A linear actuator raises and lowers the furrow tool of a planting robot. Its upper end hangs from a pin held by two of these supports, one on each side, which stand on a frame tube.

Requirements, measured from the middle of the tube's top face:
- The tube is 20 mm square, mild steel, and runs across the machine.
- The pin is 5 mm in diameter, 34 mm behind and 87 mm above.
- The actuator's head is 24 mm wide and must swing a few degrees between the supports.
- A slot in the deck lets them through. Its sides are 20 mm either side of the machine's centre line.
- The actuator pushes or pulls with 300 N at most, shared by the pair.
- Dust, dew and sun. Two a year.

The pin hangs 34 mm behind the tube's centre, so the support leans back and its load of 150 N bends it in its own plane. A flat plate on edge is stiff that way. I laser-cut it from 3 mm S235, weld it to the tube and paint it with the frame against the dew.

Its foot is notched round the tube's upper rear corner, giving weld along the top face and down the back. Just above the tube the plate is 25.6 mm wide: 150 N × 27 mm ÷ 328 mm³ gives 12 MPa. It narrows upward to the eye, where the moment is small.

The pin hole is 5.3 mm, with 5.3 mm of metal above it. With the inner faces 25 mm apart the actuator has 0.5 mm each side, and the outer faces stay within the deck's slot.

The model, in FreeCAD:

```python
"""Lift post. Stands on the frame tube and leans back to the actuator's pin.

Drawn from the side, x to the rear and y up; the middle of the tube's top face is at (110, 126).
"""

import FreeCAD as App
import Part
from FreeCAD import Vector

TUBE = 20
FRAME_TOP = 126
FRONT_Y = 110
TUBE_Z = FRAME_TOP - TUBE / 2
LIFT_Y = 144
LIFT_HIGH_Z = 213
LIFT_T = 3
LIFT_EYE = 8
LIFT_PIN_D = 5


def plate(corners, thickness, holes):
    """A flat piece from its corners (u, v) or (u, v, radius) and its holes (u, v, diameter)."""
    points = [Vector(p[0], p[1], 0) for p in corners]
    piece = Part.Face(Part.makePolygon(points + points[:1])).extrude(Vector(0, 0, thickness))
    for u, v, r in (p for p in corners if len(p) == 3):
        middle = Vector(u, v, thickness / 2)
        piece = piece.makeFillet(r, [e for e in piece.Edges if e.CenterOfMass.distanceToPoint(middle) < 0.001])
    for u, v, d in holes:
        piece = piece.cut(Part.makeCylinder(d / 2, thickness + 2, Vector(u, v, -1)))
    return piece


back = FRONT_Y + TUBE / 2
corners = [
    (FRONT_Y - 6, FRAME_TOP),
    (back, FRAME_TOP),
    (back, TUBE_Z - 4),
    (back + 6, TUBE_Z - 4, 2),
    (LIFT_Y + LIFT_EYE + 2, LIFT_HIGH_Z + LIFT_EYE, 6),
    (LIFT_Y - LIFT_EYE + 1, LIFT_HIGH_Z + LIFT_EYE, 7),
]

result = plate(corners, LIFT_T, [(LIFT_Y, LIFT_HIGH_Z, LIFT_PIN_D + 0.3)])
Part.show(result)
```
